Under a toy drone a camera hangs from the body on four of these, which must keep rotor vibration of 58 Hz in hover and 82 Hz at full throttle out of the picture. Each one joins two parallel plastic plates, 1.5 mm thick and 10 mm apart, through a 6.7 mm hole in each, and must go in by hand. The four carry about 45 g, or up to 100 g with a heavier camera, which puts up to 0.7 N on one damper when it looks down in hover, and 1.4 N in a climb at full throttle, where the rotors lift twice the craft's weight, outdoors in sun and cold; 200,000 a year.

To isolate 58 Hz the mount should ring near half of that. For 45 g at 30 Hz the four together need 0.045 × (2π × 30)² = 1,600 N/m, so 0.4 N/mm each.

A plain tube through these holes is too stiff. With a 0.7 mm wall, and about 1.2 MPa for soft silicone, it comes to 1.6 N/mm, which puts the mount at 59 Hz, right on the hover speed. So the wall is folded into a bellows: two folds out to 9.4 mm between 6.6 mm necks. The 0.4 N/mm is an estimate to be measured on samples. The 100 g load would ring near 20 Hz and sag about 0.6 mm.

At each end a head 8.6 mm across buttons through the plate, tapered so that a thumb can push it in. In hover the pull of 0.7 N stretches one damper by less than 2 mm. The worst pull, 1.4 N in a full-throttle climb, stretches it by about 3.5 mm. It presses the head on the plate with only 0.06 MPa, but a soft, hollow head lets go by folding back through its hole, which that figure doesn't rule out: samples must also be pulled in a 6.7 mm hole, to show that they hold well over 1.4 N.

Silicone keeps its softness in cold and sun. It is compression moulded, parted along the axis, and the open bore lets it be blown off its core.

CAD program (CadQuery, mm):

```python
"""Damper. A thin bellows of 35 Shore A, 0.4 N/mm: on four of them the camera's mount rings at 30 Hz, well under the rotors' 58 Hz."""

import math

import cadquery as cq

MOUNT_T, DAMPER_GAP, DAMPER_D, DAMPER_NECK, DAMPER_HEAD, DAMPER_WALL = 1.5, 10, 9.4, 6.6, 8.6, 0.7
FOLD_RADIUS = 0.7  # of the wall's middle line


def damper_wall():
    """The middle line of a damper's wall, as radius and height: two folds between the necks."""
    neck, fold, gap = (DAMPER_NECK - DAMPER_WALL) / 2, (DAMPER_D - DAMPER_WALL) / 2, (DAMPER_GAP - DAMPER_WALL) / 2
    half = [(neck, DAMPER_GAP / 2 + MOUNT_T + 1.1), (neck, gap), (fold, gap - 0.3), (fold, 1.3), (neck, 0.6)]
    return [cq.Vector(r, z) for r, z in half + [(r, -z) for r, z in half[::-1]]]


def beside(point, along):
    """The point half a wall to the left of the middle line, which runs along the given direction."""
    return (point.x - along.y * DAMPER_WALL / 2, point.y + along.x * DAMPER_WALL / 2)


# down the outside of the wall, then back up the inside
middle = damper_wall()
profile = cq.Workplane("XZ").moveTo(*beside(middle[0], cq.Vector(0, -1)))
for line in (middle, middle[::-1]):
    for before, corner, after in zip(line, line[1:], line[2:]):
        a, b = (corner - before).normalized(), (after - corner).normalized()
        setback = FOLD_RADIUS * math.tan(a.getAngle(b) / 2)
        profile = profile.lineTo(*beside(corner - a * setback, a)).tangentArcPoint(
            beside(corner + b * setback, b), relative=False
        )
    profile = profile.lineTo(*beside(line[-1], b)).lineTo(*beside(line[-1], -b))
wall = profile.close().revolve(360, (0, 0, 0), (0, 1, 0))

# the heads that button into the plates
seat = DAMPER_GAP / 2 + MOUNT_T
head = (
    cq.Workplane("XZ")
    .polyline([(r / 2, seat + z) for r, z in ((DAMPER_NECK - 0.2, 0), (DAMPER_HEAD, 0), (DAMPER_HEAD, 0.5), (DAMPER_NECK + 0.6, 1.1), (DAMPER_NECK - 0.2, 1.1))])
    .close()
    .revolve(360, (0, 0, 0), (0, 1, 0))
)

result = wall.union(head).union(head.mirror("XY"))
```
